- Lets a pool cleaner turn endlessly under its hose, while water passes through at 1.05 L/s.
- Datum: y along the axis toward the hose.
- Neck: 38.4 mm bore, ending at y = 363.4.
- Collar: a shoulder at y = 371.6, then a bore of 39.6 mm narrowing to 39.3 at y = 384, where it ends. Between neck and shoulder the bore is at least 43.5 mm.
- Two acetal thrust washers in that space: 2.5 mm thick, 39.4 mm bore, 43.2 mm outside.
- Hose: soft 38 mm cuff, 28 mm deep, 37.2 mm bore at its mouth and 36.6 mm inside. It is pushed on by hand and must not rub on the collar.
- Pull: 50 N along y when hauled out.
- Runs wet, with sand and chlorine, unlubricated.
- 60,000 a year.

Water leaking past this joint only enters from the pool, so plain journals will do and no seal adds friction. PP slides well on acetal and ABS and does not swell in water.

A flange, 42.8 mm across and 2.6 mm thick, sits between the washers. The space is 8.2 mm long and the three pieces take 7.6 mm, which leaves 0.6 mm of end play. At 50 N the flange presses on a ring of about 219 mm², or 0.23 MPa.

The journals on both sides, 37.8 and 39 mm, have 0.3 mm a side in their bores, narrowing slightly at the collar's end. The mould parts at the flange, so no seam line crosses them.

The hose end starts at y = 385 with a square shoulder 0.3 mm high, 1 mm clear of the collar. It is 28 mm long, tapers over the first 20 mm and stretches the cuff. A 0.35 mm barb near the tip helps to hold it. The bore is 32 to 33 mm.

Alone, the shoulder would not surely stop the soft cuff. The spigot already stretches it by 0.9 mm across, and another 0.6 mm lets it ride over and rub on the collar. The shoulder can hardly grow, because the collar has to pass over it. So a loose acetal ring, 38.3 mm bore, 42 mm outside and 2 mm thick, is slipped on after the collar and ahead of the hose. It passes the barb, which is 38.2 mm across, but overlaps the 38.7 mm shoulder by 0.2 mm a side and is too stiff to climb it, and so stops the cuff. It leaves the cuff 26 mm of the hose end, and stays 0.5 mm off the collar even when the hose pushes the spigot in by its end play. It can slip off when the hose is pulled off, and must then go back on first.

The ring is a piece of its own, asked of the thrust washers' designer. The model below is the spigot alone, with its shoulder square to seat the ring.

The part in build123d (millimetres):

```python
"""Swivel spigot. A barb holds the hose, and a shoulder seats the loose ring that keeps its cuff off the collar."""

from build123d import *

GRIP = 0.04  # a spigot is this much over size, a side
HOSE_BARB = 0.35  # on the swivel's spigot
NECK = [(25, 338), (22.8, 351), (21.7, 363.4)]  # radius of each step, and where it ends
THRUST_T = 2.5
FLANGE_T = 2.6
FLANGE_R = 21.4
END_PLAY = 0.25
FLANGE_Y = NECK[-1][1] + THRUST_T + 2 * END_PLAY
JOURNAL_R, COLLAR_JOURNAL_R, TAIL_Y, HOSE_Y = 18.9, 19.5, 351, 385
CUFF_R, CUFF_DEPTH, CUFF_TAPER, CUFF_BORE_R = 19, 28, 0.3, 16.7  # the 38 mm male cuff


def about_y(outline, height=0):
    """A solid of revolution about a line along y at that height; outline: (radius, y)."""
    with BuildPart() as solid:
        with BuildSketch(Plane.XY.offset(height)):
            Polygon(*outline, align=None)
        revolve(axis=Axis((0, 0, height), (0, 1, 0)))
    return solid.part


CUFF_SEAT_R = CUFF_R + GRIP - CUFF_TAPER  # at the far end of a cuff

tip, top = HOSE_Y + CUFF_DEPTH, FLANGE_Y + FLANGE_T
with BuildPart() as spigot:
    add(about_y([(JOURNAL_R - 0.7, TAIL_Y), (JOURNAL_R - 0.2, TAIL_Y + 0.6), (JOURNAL_R, FLANGE_Y), (FLANGE_R, FLANGE_Y), (FLANGE_R, top),
                 (COLLAR_JOURNAL_R, top), (COLLAR_JOURNAL_R - 0.15, HOSE_Y), (CUFF_R + GRIP, HOSE_Y),  # square, to seat the loose ring
                 (CUFF_SEAT_R, tip - 8), (CUFF_SEAT_R + HOSE_BARB, tip - 7.5), (CUFF_SEAT_R - 0.2, tip - 1), (CUFF_R - 1, tip),
                 (CUFF_BORE_R - 0.7, tip), (CUFF_BORE_R - 0.1, TAIL_Y)]))

result = spigot.part
```
